If a track carriage overruns, rubber buffers at the end of the track stop it. This part gives each buffer a face to hit.

Needs:
- It is welded upright on a 31.75 mm steel plate of the carriage, with its face flush with that plate's front edge.
- The buffer is 125 mm in diameter. Its axis lies 30.75 mm above the plate's top face, so its lowest part meets the plate's own edge.
- The whole buffer must find a face, with a little to spare at the sides.
- Each buffer takes about 1.1 kJ. Allow 30 kN at the peak, an estimate until the buffer is chosen.
- Nothing supports the part from behind.
- It is painted with the carriage and stands under a cover.
- 80 are needed a year.

A rectangle with a bevel at its foot does this. The buffer reaches 30.75 + 62.5 = 93 mm above the plate, so the striker is 95 mm high. It is 130 mm wide, which leaves 2.5 mm either side.

About four fifths of the buffer's face lies on the striker, so it takes 24 kN, centred some 42 mm up. At the weld that makes 1.0 kNm, and in 25.4 mm plate 6 × 1.0 million / (130 × 25.4²) = 72 MPa. S235 of this thickness yields at 225, so the plate stays straight even if the buffer proves twice as hard. It needs no gusset behind it.

The bevel is there for the weld. The buffer pulls the front of the foot upward, and no fillet can lie there, since the face is flush with the plate's edge. A square foot would hang on a 7 mm fillet behind it alone. Bending would put 6 × 1.0 million / (130 × 5²) = 1,850 MPa on that fillet's 5 mm throat and tear it. So the front lower edge has a bevel of 10 mm at 45°, which is welded full and ground flush, with the 7 mm fillet behind. The front weld then holds 1.0 million / 20 = 50 kN on 130 × 10 mm, or about 40 MPa.

The striker is alike left and right, so the same part serves at either end of the carriage. It must be turned so that the bevel faces the buffer.

The part is plasma-cut from S235 like the plate under it, which makes the weld simple. The bevel is ground on afterwards. Corners are rounded to 3 mm. The face stays as rolled, since rubber doesn't need a machined one.

The model, in OpenSCAD:

```openscad
// Striker plate, drawn lying flat: y runs up from the welded foot at y = 0, and z runs back from the face that the buffer hits.

$fn = 96;

STRIKER = [130, 95, 25.4];
CORNER = 3;
BEVEL = 10;  // at 45 degrees, for the weld at the front of the foot
eps = 1;

difference() {
    linear_extrude(STRIKER[2])
        offset(r = CORNER) offset(delta = -CORNER)
            translate([-STRIKER[0] / 2, 0])
                square([STRIKER[0], STRIKER[1]]);

    translate([-STRIKER[0] / 2 - eps, 0, 0])
        rotate([90, 0, 90])
            linear_extrude(STRIKER[0] + 2 * eps)
                polygon([[-eps, -eps], [BEVEL + eps, -eps], [-eps, BEVEL + eps]]);
}
```
